Five carbon propellers on each drone, four for lift and one for thrust, are held by four M3 socket screws on a 20 mm circle. The screw heads, 5.5 mm across, must not sink into the carbon. Design what goes between.

The hub's outer face is flat and 30 mm across, with 3.2 mm screw holes and an 8 mm bore in the middle. The motor's pilot ends at least 4 mm below that face. Thrust always presses the propeller toward its motor, so the screws only clamp. The clamping must pass up to 3.2 N m by friction. The part spins at up to 9,000 rpm, in rain. The same part should serve all five places: 125 a year.

Friction sets the clamping force. At 10 mm radius and a coefficient of 0.15, 3.2 N m needs 2.1 kN, or 530 N a screw. Under a bare head that is about 34 MPa on the carbon. Spread over the hub's whole face it averages below 4 MPa.

So the part is a plain disc of the hub's own diameter, 30 mm, cut by laser from 2 mm sheet of 6061-T6. Four 3.4 mm holes on the 20 mm circle clear the screws. They are the only features, which keeps the disc balanced and lets it go on either way up.

The pilot ends below the face, so the middle stays solid and covers the bore. Tumbling takes off the burr that would mark the carbon, and anodising protects the aluminium against rain.

The part in CadQuery (millimetres):

```python
"""Hub plate."""

import cadquery as cq

CLEAR = {2: 2.4, 3: 3.4, 4: 4.5, 5: 5.5, 6: 6.6}  # clearance holes
PROP_PCD = 20
HUB_D = 30
PROP_WASHER_T = 2

result = (
    cq.Workplane("XY")
    .circle(HUB_D / 2)
    .polarArray(PROP_PCD / 2, 45, 360, 4)
    .circle(CLEAR[3] / 2)
    .extrude(PROP_WASHER_T)
)
```
